The turning half of a hollow-shaft motor needs one piece to join its bearings, its magnet ring and the payload. Z is measured from the shaft's rear end toward the output, in mm.

- An 11 mm cable bundle passes through.
- Two bearings of 15 bore, 4 wide, start at z 3.3 and 12. The front one's inner ring (15 to 16.9) needs a stop at z 16 and is pressed on; the rear one slides on.
- A collar with an M15 × 0.5 thread clamps both inner rings, and the 4.7 mm long spacer between them, from the rear, with about 1,000 N.
- Steel ring, 44.1 bore and 46.1 outside, ends at z 18.7.
- 28 magnets, 3.6 wide, lie in that ring about 0.3 off the fixed core, end at z 17.1 and need even spacing.
- Fixed core: 40.7 across, to z 16.8. Its coils reach z 17.7.
- Payload plate: four M3 on a 24 circle, 0.68 N m and a 98 N pull. The output face may lie as far out as z 26.
- 697 rpm; 3,000 a year.

The magnets run about 0.3 mm from the core, so the bearing journals and the ring's seat must be true to each other. Shaft and cap are therefore one piece of 6061-T6, with those faces turned in one chucking.

A 12.5 mm bore clears the bundle and leaves a 1.24 mm wall at the rear journal and 0.94 mm at the thread's root. There the clamp gives 1,000 N over 40 mm², or 25 MPa. The model still lacks the collar's M15 × 0.5 thread: the shaft's rear end is plain in it. The front journal is 15.01 mm for a press fit and the rear 14.98 mm, so that bearing slides on. A 16.6 mm step stops the front inner ring and stays clear of its shield.

The output plate is 3 mm thick, and its inner face clears the coils by 0.8 mm. The fixed core lies less than 2 mm behind it, so in holes right through the plate a payload screw that is too long would jam the rotor. The M3 holes are therefore blind. A boss on the plate, 32 mm across and 3.5 mm high, makes room for 3 mm of thread, 1.5 mm for the tap's lead and a 2 mm floor, of which over 1 mm is left under the drill's point. A screw that is too long stops in the hole and leaves the payload loose, but can't reach the core. The boss adds 6 g and puts the output face at z 25. A skirt of 44.14 mm takes the ring with a press fit. 28 notches, 3.7 mm wide, are milled in its edge, so the skirt itself spaces the magnets and needs no jig.

The model, in FreeCAD:

```python
"""Rotor cap."""

import math

import FreeCAD as App
import Part
from FreeCAD import Vector

BODY_D = 46.1
LENGTH = 37.0
BORE_D = 12.5
WALL = 1.0
INSIDE_D = BODY_D - 2 * WALL
EDGE = 0.5
SEAM_EDGE = 0.1
LEAD_IN = 0.3
M3 = (3.0, 0.5)
MOUTH = 0.3  # a tapped hole's countersink is this much wider than its thread
COVER_L = 12.0
HOLE_COUNT, HOLE_START = 4, 45
BASE_AT = COVER_L
FLANGE_L = 4.8
FRONT_SEAT_Z = 12.0
SHOULDER_Z = 8.4
BEARING_BORE = 15.0
BEARING_W = 4.0
BEARING_PRESS, BEARING_SLIP = 0.01, 0.02
SHEET_T, SHEETS = 0.35, 24
CORE_L = SHEETS * SHEET_T
CORE_AT = BASE_AT + SHOULDER_Z
RUN_GAP = 0.5
RING_AT = BASE_AT + FLANGE_L + RUN_GAP
RING_L = 13.4
RING_PRESS = 0.04  # the ring's plating makes it 0.05; the thin ring bears no more, so it is bonded too
POLES = 28
MAGNET_W = 3.6
MAGNET_L = 9.0
MAGNET_AT = CORE_AT + (CORE_L - MAGNET_L) / 2
SHAFT_AT = 12.0
CAP_L = LENGTH - SHAFT_AT
CAP_EDGE = 1.0
CAP_RIM_Z = RING_AT + RING_L - SHAFT_AT
OUTPUT_PCD, OUTPUT_DEPTH = 24.0, 3.0
TAP_ROOM = 1.5  # the blind holes are this much deeper than their thread
PLATE_T = 3.0
OUTPUT_BOSS_D, OUTPUT_BOSS_L = 32.0, 3.5  # leaves a floor of 2 under the holes, which keeps an overlong screw off the core
PLATE_END_Z = CAP_L - OUTPUT_BOSS_L
REAR_JOURNAL_D, FRONT_JOURNAL_D = BEARING_BORE - BEARING_SLIP, BEARING_BORE + BEARING_PRESS
SHAFT_STEP_D = 16.6
JOURNAL_L = BASE_AT + FRONT_SEAT_Z + BEARING_W - SHAFT_AT
SKIRT_D, SKIRT_BORE = INSIDE_D + RING_PRESS, 41.5
NOTCH_W, NOTCH_Z = MAGNET_W + 0.1, MAGNET_AT + MAGNET_L - SHAFT_AT


def half_section(*corners):
    """A turned piece's section from (diameter, z) corners; a third number chamfers that corner."""
    points = [Vector(c[0] / 2, 0, c[1]) for c in corners]
    outline = []
    for i, c in enumerate(corners):
        p = points[i]
        if len(c) == 3:
            for q in (points[i - 1], points[(i + 1) % len(points)]):
                outline.append(p + (q - p).normalize() * c[2])
        else:
            outline.append(p)
    return Part.Face(Part.makePolygon(outline + [outline[0]]))


cap = half_section(
    (BORE_D, 0, SEAM_EDGE), (REAR_JOURNAL_D, 0, LEAD_IN), (REAR_JOURNAL_D, JOURNAL_L - BEARING_W - EDGE), (FRONT_JOURNAL_D, JOURNAL_L - BEARING_W),
    (FRONT_JOURNAL_D, JOURNAL_L), (SKIRT_D, JOURNAL_L, LEAD_IN), (SKIRT_D, CAP_RIM_Z),
    (BODY_D, CAP_RIM_Z, SEAM_EDGE), (BODY_D, PLATE_END_Z, CAP_EDGE), (OUTPUT_BOSS_D, PLATE_END_Z),
    (OUTPUT_BOSS_D, CAP_L, EDGE), (BORE_D, CAP_L, EDGE)).revolve(Vector(0, 0, 0), Vector(0, 0, 1), 360)

# Hollow for the end turns
hollow_l = PLATE_END_Z - PLATE_T - JOURNAL_L
hollow = Part.makeCylinder(SKIRT_BORE / 2, hollow_l, Vector(0, 0, JOURNAL_L))
hollow = hollow.cut(Part.makeCylinder(SHAFT_STEP_D / 2, hollow_l, Vector(0, 0, JOURNAL_L)))
cap = cap.cut(hollow)

# Notches that space the magnets
notch_l = BODY_D - SKIRT_BORE
notch = Part.makeBox(notch_l, NOTCH_W, NOTCH_Z - JOURNAL_L,
                     Vector(SKIRT_BORE / 2 - notch_l / 2, -NOTCH_W / 2, JOURNAL_L))
cap = cap.cut([notch.rotated(Vector(0, 0, 0), Vector(0, 0, 1), i * 360 / POLES) for i in range(POLES)])

hole_depth = OUTPUT_DEPTH + TAP_ROOM
mouth_r = (M3[0] + MOUTH) / 2
for i in range(HOLE_COUNT):
    angle = math.radians(HOLE_START + i * 360 / HOLE_COUNT)
    x, y = OUTPUT_PCD / 2 * math.cos(angle), OUTPUT_PCD / 2 * math.sin(angle)
    cap = cap.cut(Part.makeCylinder(M3[0] / 2, hole_depth, Vector(x, y, CAP_L - hole_depth)))
    # 90 degree countersink
    cap = cap.cut(Part.makeCone(0, mouth_r, mouth_r, Vector(x, y, CAP_L - mouth_r)))

result = cap
Part.show(result)
```
